Eight guide rollers carry the mast and fork carriage of our 1500 kg stacker. Each needs a fixed journal on the side of a steel plate, which makes 1600 a year.

Datum: the plate's face. The plate has a 45 mm through hole and is 15 mm thick at four places, 25 mm at the others. Its back must stay free of anything that stands proud.

The bought roller has a blind 40 mm bore, 17 mm deep, and is held by two M6 × 20 screws 26 mm apart, parallel to its axis. Their heads sit 24.5 mm out from the roller's inner face. Washers of 40 × 50 mm, from 0 to 2 mm in all, go behind the roller to set its side play.

The load is 17 kN across the axis, at 18.5 mm from the plate with 1 mm of washers. The roller must stand square to the plate.

A round journal with a concentric shank is lathe work, and it has to be welded, so I turn it from S355.

The shank is 44.9 mm and fills the plate's hole, so the load goes into the plate by bearing. A 52 mm collar, 2 mm thick, pulls up against the face and sets the journal square. The shank is 15 mm long with an 8 mm deep bevel at its back. The weld lies in that bevel and can be ground flush on the 15 mm plate; in the 25 mm plate it sits below the surface.

The seat is 39.98 mm and ends 18.5 mm from the plate. The floor of the roller's bore then stays at least 0.5 mm clear, even without washers.

At the seat's root the bending moment is 17 kN × 16.5 mm = 280 N m. That gives about 47 MPa, with the screw holes taken off.

The M6 threads are 14 mm deep, so the screws don't bottom with any washer.

The model, in OpenSCAD:

```openscad
// Roller stub.

$fn = 96;

RAIL_WALL = 15;
STUB_D = 40;
STUB_PILOT = 45;
STUB_BEVEL = 8;
ROLLER_COLLAR = 2;
ROLLER_SEAT = 17;
ROLLER_SCREWS = [[-13, 0], [13, 0]];
PITCH = 1;  // M6

r = STUB_D / 2 - 0.01;
end = ROLLER_COLLAR + ROLLER_SEAT - 0.5;  // the race's floor stays clear of the end with any shim

// Blind thread, with its tap drill's hole under it.
module tap(d, depth) {
    core = (d - PITCH) / 2;
    floor_depth = depth + 3 * PITCH;
    rotate_extrude()
        polygon([
            [0, 3],
            [d / 2, 3],
            [d / 2, -depth],
            [core, -depth],
            [core, -floor_depth],
            [0, -floor_depth - core / tan(59)]
        ]);
}

// The shank fills its hole in the plate and is welded from behind, in a bevel that is ground flush; the collar sets it square.
module stub(collar, seat) {
    pilot = STUB_PILOT / 2 - 0.05;
    rotate_extrude()
        polygon(concat([
            [0, -RAIL_WALL],
            [pilot - STUB_BEVEL * tan(35), -RAIL_WALL],
            [pilot, STUB_BEVEL - RAIL_WALL],
            [pilot, 0],
            [26, 0],
            [26, collar],
            [r, collar]
        ], seat));
}

difference() {
    stub(ROLLER_COLLAR, [[r, end - 1], [r - 1, end], [0, end]]);
    for (p = ROLLER_SCREWS)
        translate([p[0], p[1], end])
            tap(6, 14);
}
```
